Inside a robot's wrist a small shaft brings the flange's drive in along the bend axis, and one part has to carry that shaft and act as the wrist's pivot on that side. Distances run outward from the wrist's centre. The wrist housing offers a 38 mm bore up to a face at 36 mm, with four M3 threads on 45 mm. The forearm's ball bearing, 35 × 55 × 10, sits from 45 to 55 mm, and the part must enter through its 55 mm seat. The shaft runs at 5,900 rpm in two 8 × 19 × 6 bearings, between a bevel gear at 29 mm and a pulley at 59.5 mm. Grease on the gear's side must not reach the belt; the shaft has an 11 mm collar for an 11 × 17 × 4 seal. Radial load on the pivot: 750 N. 500 a year.

One turned sleeve in C45 does both jobs, and grinding its three bearing seats keeps shaft and pivot true to each other.

A 38 mm spigot sits in the housing's bore and carries the radial load. A 4 mm flange takes four M3 screws, which hold it in and keep it from tipping: the load acts 17.5 mm beyond the spigot's middle, and these 13 N m pull on a screw with less than 200 N, against some 2,000 N of preload. The flange is 53 mm across, so the whole cartridge passes the 55 mm seat. The M3 heads clear the hub by 0.75 mm.

Outside, the 35 mm journal starts at a shoulder at 45 mm. A circlip groove at 55 mm keeps the big bearing on.

Inside, the two small bearings lie at the very ends, 23.5 mm between centres, for the best hold on the shaft. Their 19.01 mm seats let the outer rings slide, so a wave washer behind the outer bearing can take up the play; it has 0.6 mm of room. The seal sits between the bearings in a 17 mm bore, next to the gear's side, and the belt stays dry.

CAD program (CadQuery, mm):

```python
"""Bevel sleeve."""

import math
import cadquery as cq


def ring(d, count, start=0.0):
    return [polar(d / 2, start + 360 * k / count) for k in range(count)]


def polar(r, angle):
    return r * math.cos(math.radians(angle)), r * math.sin(math.radians(angle))


CLEAR = {3: 3.4, 4: 4.5, 5: 5.5, 6: 6.6, 8: 9.0, 16: 18.0}
LEAD_IN = 0.5
PLAY = 0.04
LIGHT = 0.01
COVER_Y = 54
MITRE_BACK = 29
SLEEVE_D, SLEEVE_SEAT, SLEEVE_END, SLEEVE_SCREWS = 38, 36, 58.5, ring(45, 4, 45)
WRIST_BEARING, SHAFT_BEARING = (35, 55, 10), (8, 19, 6)  # sealed ball bearings 61907 and 698
SHAFT_SEAL = (11, 17, 4)
SLEEVE_BORE = 15
WAVE_GAP = 0.6
CIRCLIP_D = 33
CIRCLIP_GROOVE = 1.6


def broken(profile, size=LEAD_IN):
    """A turned profile of (diameter, height), drawn anticlockwise, with its square outer corners chamfered."""
    out = []
    for a, b, c in zip(profile[-1:] + profile[:-1], profile, profile[1:] + profile[:1]):
        u, v = cq.Vector((b[0] - a[0]) / 2, b[1] - a[1]), cq.Vector((c[0] - b[0]) / 2, c[1] - b[1])
        if b[0] > 0 and u.cross(v).z > 0 and abs(u.dot(v)) < 1e-9 and min(u.Length, v.Length) >= 3 * size:
            u, v = u.normalized() * size, v.normalized() * size
            out += [(b[0] - 2 * u.x, b[1] - u.y), (b[0] + 2 * v.x, b[1] + v.y)]
        else:
            out.append(b)
    return out


SLEEVE_FLANGE, SLEEVE_JOURNAL = SLEEVE_SEAT + 4, COVER_Y - WRIST_BEARING[2] + 1
SHAFT_SHOULDERS = MITRE_BACK + SHAFT_BEARING[2], SLEEVE_END - SHAFT_BEARING[2]
SHAFT_SEAT, SLEEVE_FIT = SHAFT_BEARING[1] + LIGHT, WRIST_BEARING[0] + LIGHT
SEAL_FLOOR, WAVE_FLOOR = SHAFT_SHOULDERS[0] + SHAFT_SEAL[2] + 2, SHAFT_SHOULDERS[1] - WAVE_GAP
BEVEL_SLEEVE = broken([(SHAFT_SEAT, MITRE_BACK), (SLEEVE_D - PLAY, MITRE_BACK), (SLEEVE_D - PLAY, SLEEVE_SEAT), (WRIST_BEARING[1] - 2, SLEEVE_SEAT), (WRIST_BEARING[1] - 2, SLEEVE_FLANGE),
                       (SLEEVE_D, SLEEVE_FLANGE), (SLEEVE_D, SLEEVE_JOURNAL), (SLEEVE_FIT, SLEEVE_JOURNAL), (SLEEVE_FIT, SLEEVE_END), (SHAFT_SEAT, SLEEVE_END),
                       (SHAFT_SEAT, WAVE_FLOOR), (SLEEVE_BORE, WAVE_FLOOR), (SLEEVE_BORE, SEAL_FLOOR), (SHAFT_SEAL[1], SEAL_FLOOR),
                       (SHAFT_SEAL[1], SHAFT_SHOULDERS[0] + 0.6), (SHAFT_SEAL[1] + 0.4, SHAFT_SHOULDERS[0]), (SHAFT_SEAT, SHAFT_SHOULDERS[0])], 0.4)
CIRCLIP_Z = SLEEVE_JOURNAL + WRIST_BEARING[2]

sleeve = (
    cq.Workplane("XZ")
    .polyline([(d / 2, z) for d, z in BEVEL_SLEEVE])
    .close()
    .revolve(360, (0, 0, 0), (0, 1, 0))
)
circlip_groove = (
    cq.Workplane("XY", origin=(0, 0, CIRCLIP_Z))
    .circle(SLEEVE_D / 2)
    .circle(CIRCLIP_D / 2)
    .extrude(CIRCLIP_GROOVE)
)
sleeve_screws = (
    cq.Workplane("XY", origin=(0, 0, SLEEVE_FLANGE))
    .pushPoints(SLEEVE_SCREWS)
    .circle(CLEAR[3] / 2)
    .extrude(-4)
)

result = sleeve.cut(circlip_groove).cut(sleeve_screws)
```
